- Ties the roof of a clear case to a side post.
- A horizontal bar, 40 square, rests on the upright post, also 40 square. Their inner faces are flush.
- Datum: a point on the post's inner face, on its centreline and 30 below the bar. An M5 screw arrives there from outside, through the post, and must find its thread in this part.
- The bar has a slot for M5 nuts along its inner face, 50 above the datum. The bar runs forward from the post.
- Load: the case's open door pulls the roof forward against each post with up to 250 N.
- Room: not behind the post's rear face, and not above the bar's top, 70 above the datum.
- Left and right sides are mirrored; 8 a year in all.

The pull acts 50 above the post's screw, so it turns the plate as well as shifting it: 250 N × 50 = 12.5 N·m. Two screws in the bar, 40 apart, take that with 12,500 / 40 = 313 N each. One screw would leave only friction against turning.

Because the two inner faces are flush, a flat plate does the job. I use 3.04 aluminium, laser-cut, with no bends. It is 36 wide at the post, then spreads forward along the bar to 85 from the post's centreline. The slanting edge between them acts as the brace. Its top stays 2 below the bar's.

Three millimetres is too thin for a good M5 thread. The lower hole is therefore 6.4, for a pressed-in clinch nut. The nut can go in from either face, so one blank serves both sides of the case.

The model, in build123d:

```python
"""Post gusset."""

from functools import cache
from build123d import *

plate_t = 3.04
clearance = {3: 3.4, 4: 4.5, 5: 5.5, 6: 6.6, 8: 9, 10: 11}  # ISO 273
post_w = 40
side_depth = 315
roof_z = 2025
post_y = side_depth - post_w / 2
gusset_bar_y = (235, 275)
gusset_post_z = roof_z - 30
Z = Vector(0, 0, 1)
CUT = Mode.SUBTRACT
ON_FLOOR = (Align.CENTER, Align.CENTER, Align.MIN)


def seat(point, way=Z, along=None):
    """A place at point, whose z axis points the given way and whose x axis lies along."""
    return Plane(Vector(point), x_dir=along, z_dir=way).location


def barrel(d, z0, z1, *places, mode=Mode.ADD):
    """A cylinder from z0 to z1 on the z axis of each place."""
    with Locations(*(places or [(0, 0)])), Locations((0, 0, min(z0, z1))):
        Cylinder(d / 2, abs(z1 - z0), align=ON_FLOOR, mode=mode)


def holes(d, depth, *places):
    """Holes that go in from each place, against its z axis."""
    barrel(d, -depth, 0, *places, mode=CUT)


def prism(plane, points, depth, radius=0, mode=Mode.ADD):
    """An outline on the plane, with rounded corners, extruded along the plane's normal."""
    with BuildSketch(plane) as sketch:
        Polygon(*points, align=None)
        if radius:
            fillet(sketch.vertices(), radius)
    extrude(sketch.sketch, depth, dir=plane.z_dir, mode=mode)


def flat(points):
    """Points in plan."""
    return [(Vector(p).X, Vector(p).Y) for p in points]


def level(points, z, way=Z):
    """Seats at points in plan, all at one height."""
    return [seat((x, y, z), way) for x, y in flat(points)]


@cache
def make_post_gusset():
    """Ties a side post to the roof; drawn from its clinch nut at the post, with x rearward."""
    rise = roof_z + post_w / 2 - gusset_post_z
    bar = [(y - post_y, rise) for y in gusset_bar_y]
    with BuildPart() as gusset:
        prism(Plane.XY, [(18, -11), (18, rise + 18), (bar[0][0] - 25, rise + 18), (bar[0][0] - 25, rise - 18), (-18, -11)], plate_t, 3)
        holes(clearance[5], plate_t, *level(bar, plate_t))
        holes(6.4, plate_t, (0, 0, plate_t))
    return gusset.part


result = make_post_gusset()
```
